Needed: the toothed ring of a worm wheel, 30,000 a year. It is carried by an iron hub and driven by a hard steel worm in oil. The hub disc's mid-plane is the datum, on the wheel's axis.

- Worm: axis 63 mm from the wheel's, square to it and lying in the datum plane; right-hand, two starts, module 2, flanks 20 degrees, pitch diameter 26, tip 30, root 21 mm. One turn must move the wheel by 1/25 turn.
- Hub: disc 82.06 mm across, from -5 to +5 mm, with twelve M6 threads on a 68 mm circle; beside it a 52 mm barrel.
- The wheel is put in through a 112 mm opening.
- Peak torque 130 Nm either way, with 2.6 kN at the teeth; sliding at 1.9 m/s.
- Ring and hub warm by up to 67 K.
- Life 10,000 hours at 73 Nm.

Against a hard worm sliding at 1.9 m/s I choose tin bronze, CuSn12, turned from centrifugally cast tube, so that little is lost in the middle.

Two starts and 25:1 give 50 teeth. The flanks are generated from the worm's own thread, so they wrap it and touch along lines. Their ends are eased by 0.02 mm to let oil in. The ring is 106 mm across and 20 mm wide, with a throat that clears the worm's root by 0.5 mm. Teeth are 4.5 mm deep in the middle, with 6.5 mm of bronze under them.

When warm, the bronze outgrows the iron by 82 x 7·10⁻⁶ x 67 = 0.038 mm, so the press fit may let go. A flange 5 mm thick therefore reaches inward over the disc, and twelve M6 screws clamp it. At 5.2 kN each they hold 255 Nm by friction.

For quantity the teeth need a hob shaped like the worm and fed in radially.

CAD program (CadQuery, mm):

```python
"""Wheel rim."""

import math
import cadquery as cq

CENTRES = 63
LEAD_IN = 0.7
M6_CLEAR = 6.6
MODULE = 2
STARTS = 2
TEETH = 50
FLANK = 20
WORM_R = 13  # pitch radius
WORM_TIP = WORM_R + MODULE
LEAD_ANGLE = math.degrees(math.asin(MODULE * STARTS / (2 * WORM_R)))
AXIAL_MODULE = MODULE / math.cos(math.radians(LEAD_ANGLE))
AXIAL_FLANK = math.degrees(math.atan(math.tan(math.radians(FLANK)) * AXIAL_MODULE / MODULE))
LEAD = math.pi * AXIAL_MODULE * STARTS
WHEEL_R = AXIAL_MODULE * TEETH / 2
HOB_FLANK, HOB_TIP, CROWN = WORM_TIP + 0.1, WORM_R + 1.25 * MODULE, 0.02  # crown: eases the wheel's tooth ends to let oil in
RIM_D = 106
RIM_W = 20
RIM_BORE = 58
RIM_CHAMFER = 1
DISC_D = 82
DISC_W = 10
RIM_CIRCLE = 68


def lean(depth, angle):
    return depth * math.tan(math.radians(angle))


def polar(r, angle):
    return r * math.cos(math.radians(angle)), r * math.sin(math.radians(angle))


def circle_of(d, count, start=0):
    return [polar(d / 2, start + k * 360 / count) for k in range(count)]


RIM_SCREWS = circle_of(RIM_CIRCLE, 12)  # they carry all the torque, as the warm bronze grows off its seat


def turned(profile):
    """A body of revolution about Z, from (radius, z) corners."""
    return cq.Workplane("XZ").polyline(profile).close().revolve(360, (0, 0, 0), (0, 1, 0))


def bored(d, mouth, floor):
    """A seat along Z, with a lead-in at its mouth."""
    return turned([(0, mouth), (d / 2 + LEAD_IN, mouth), (d / 2, mouth + math.copysign(LEAD_IN, floor - mouth)), (d / 2, floor), (0, floor)])


def generated(z, reach, side):
    """The point of the wheel that the worm's thread touches, z from mid-face and reach below the worm's axis; side: either flank, or 0 for the crest."""
    r, screw = math.hypot(z, reach), LEAD / (2 * math.pi)
    half = math.pi * AXIAL_MODULE / 4 - lean(r - WORM_R, AXIAL_FLANK) + CROWN * (2 * z / RIM_W) ** 4
    along = side * half + screw * math.atan2(z, reach)
    slope = side * lean(reach / r, AXIAL_FLANK) + screw * z / r ** 2
    touch = (WHEEL_R - CENTRES + reach) / slope if side else 0  # here the flank's normal meets the pitch line
    x = CENTRES - reach
    return polar(math.hypot(x, touch), math.degrees(math.atan2(touch, x) + (along - touch) / WHEEL_R))


def wheel_gap():
    """The room that the thread sweeps out of the turning wheel: its flanks wrap the worm and touch it along lines."""
    sections = []
    for z in [k * (RIM_W + 1) / 6 for k in range(-3, 4)]:
        root, deep, shallow = math.sqrt(HOB_TIP ** 2 - z ** 2), math.sqrt(HOB_FLANK ** 2 - z ** 2), CENTRES - RIM_D / 2
        left, right = [[generated(z, deep + (shallow - deep) * k / 3, side) for k in range(4)] for side in (1, -1)]
        sections.append(
            cq.Workplane("XY", origin=(0, 0, z))
            .spline(left, parameters=[0, 1, 2, 3])
            .lineTo(*right[-1])
            .spline(right[::-1], parameters=[0, 1, 2, 3])
            .threePointArc(generated(z, root, 0), left[0])
            .wire()
            .val()
        )
    return cq.Solid.makeLoft(sections)


throat = cq.Workplane("XZ").moveTo(CENTRES, 0).circle(WORM_R - MODULE).revolve(360, (0, 0, 0), (0, 1, 0))
gap = wheel_gap()
gaps = [gap.moved(cq.Location((0, 0, 0), (0, 0, 1), k * 360 / TEETH)) for k in range(TEETH)]

rim = (
    cq.Workplane("XY")
    .cylinder(RIM_W, RIM_D / 2)
    .edges("%CIRCLE")
    .chamfer(RIM_CHAMFER)
    .faces(">Z")
    .workplane()
    .hole(RIM_BORE)
    .cut(throat)
    .cut(bored(DISC_D, -RIM_W / 2, DISC_W / 2))
    .pushPoints(RIM_SCREWS)
    .hole(M6_CLEAR)
    .cut(cq.Compound.makeCompound(gaps))
)

result = rim
```
